- Upright plate of a floor bracket. A lug under the machine's frame is screwed to its outboard face, so that the frame can be levelled and then held down.
- Datum: the top of the bracket's steel base plate, and the axis of the lug's M8 screw, 32 mm above it.
- Levelling moves the screw up by as much as 6 mm and down by 2.
- Frame's underside: 60 mm above the base before levelling.
- A rib, 8 mm thick, meets the outboard face up to a height of 20; its middle is 18 mm to one side of the screw.
- On that side stands a jack socket, 32 mm across, 36 high, its axis 46 mm from the screw. On the other side the base ends at 32 mm.
- Loads: 450 N sideways at the screw and 500 N upward.
- Four per machine, 160 a year, standing on a laboratory floor.

The plate has to let the frame rise during levelling, yet never let it off. I therefore give it a closed slot and not one that is open at the top: 9 mm wide and 21 high, with 15.5 mm of steel above it. An M8 screw can move 6.5 mm each way. Downward that is more than needed, since the frame meets the bracket first.

It is laser cut from 8 mm S235 and welded upright on the base. At 58 mm high it stays 2 mm under the frame, the amount by which the frame may be lowered. It is 50 mm wide: one edge is flush with the rib's far face and 8 mm from the jack's socket, and the other stops 4 mm short of the base's edge.

With the screw raised to 38 mm, the sideways load gives 450 x 38/(50 x 8²/6) = 32 MPa at the foot, without help from the rib.

The part in build123d (millimetres):

```python
"""Bracket back; z counts from the top of the base plate, y from the rib's middle and x from the middle of the plate's thickness. The screw's axis lies at y = 18, z = 32."""

from typing import NamedTuple
from build123d import *

CUT = Mode.SUBTRACT
HERE = (Location(),)
WAY = {"+x": (1, 0, 0), "-x": (-1, 0, 0), "+y": (0, 1, 0), "-y": (0, -1, 0), "+z": (0, 0, 1), "-z": (0, 0, -1)}
ACROSS = {"+x": "+y", "-x": "-y", "+y": "-x", "-y": "+x", "+z": "+x", "-z": "+x"}


def point(along, spot, level):
    u, v = spot
    return {"x": (level, u, v), "y": (u, level, v), "z": (u, v, level)}[along[-1]]


def facing(at, way, turn=0):
    """A frame whose z looks along way; its y is up where way is level."""
    return Location(Plane(at, WAY[ACROSS[way]], WAY[way])) * Rot(0, 0, turn)


def middle(pair):
    return (pair[0] + pair[1]) / 2


def extent(pair):
    return pair[1] - pair[0]


class Screws(NamedTuple):
    """Like screws that go in along way; their heads bear at level, and they pass grip before the thread takes them."""

    kind: str
    d: float
    length: float
    grip: float
    way: str
    level: float
    spots: list
    sink: float = 0
    frames: tuple = HERE
    stuff: str = "Stainless"

    @property
    def name(self):
        return f"{self.stuff} {HEADS[self.kind]} screw M{self.d}x{self.length}"

    def seats(self, frames=None):
        back = {"+": "-", "-": "+"}[self.way[0]] + self.way[1]
        return [frame * facing(point(self.way, spot, self.level), back) for frame in frames or self.frames for spot in self.spots]


CAP, BUTTON, HEX = "ISO4762", "ISO7380", "ISO4017"
HEADS = {CAP: "cap", BUTTON: "button", HEX: "hexagon"}
CLEARANCE = {3: 3.4, 4: 4.5, 5: 5.5, 6: 6.6, 8: 9, 10: 11, 12: 13.5}
BASE_RAIL_Z = (70, 110)
BRACKET, BRACKET_T, BRACKET_RIB_T, BRACKET_H = (62, 50), 10, 8, 58
LUG_EYE, LEVELLING = 10, 6  # a lug's screw over its foot, and how far it moves each way in its slot
LUG_Y = (-10, BRACKET[1] - 4)
LUG_H = 38
LUG_SCREW = Screws(CAP, 8, 16, BRACKET_RIB_T, "+z", -2 * BRACKET_RIB_T, [(0, LUG_EYE - LUG_H / 2)])


def span(size):
    return sorted(size) if isinstance(size, (tuple, list)) else (-size, size)


def about(centre, half):
    return centre - half, centre + half


def across(along, reach):
    return Plane(point(along, (0, 0), span(reach)[0]), WAY["+y" if along == "x" else "+x"], WAY["-y" if along == "y" else "+" + along])


def pull(sketch, along, reach, mode):
    extrude(sketch, extent(span(reach)), dir=WAY["+" + along], mode=mode)


def block(x, y, z, r=0, along="z", mode=Mode.ADD):
    """An extruded rectangle, with corners of r."""
    u, v, reach = {"x": (y, z, x), "y": (x, z, y), "z": (x, y, z)}[along]
    pads(along, [(middle(span(u)), middle(span(v)))], (extent(span(u)) / 2, extent(span(v)) / 2), reach, r, mode)


def pads(along, spots, half, reach, r=0, mode=Mode.ADD):
    with BuildSketch(across(along, reach)) as outline:
        with Locations(*spots):
            RectangleRounded(2 * half[0], 2 * half[1], r) if r else Rectangle(2 * half[0], 2 * half[1])
    pull(outline.sketch, along, reach, mode)


with BuildPart() as back:
    block(BRACKET_RIB_T / 2, (-BRACKET_RIB_T / 2, LUG_Y[1]), (0, BRACKET_H))
    half, eye = CLEARANCE[LUG_SCREW.d] / 2, BASE_RAIL_Z[0] - LUG_H + LUG_EYE - BRACKET_T
    block(BRACKET_RIB_T, about(middle(LUG_Y), half), about(eye, LEVELLING + half), 4, "x", CUT)

result = back.part
```
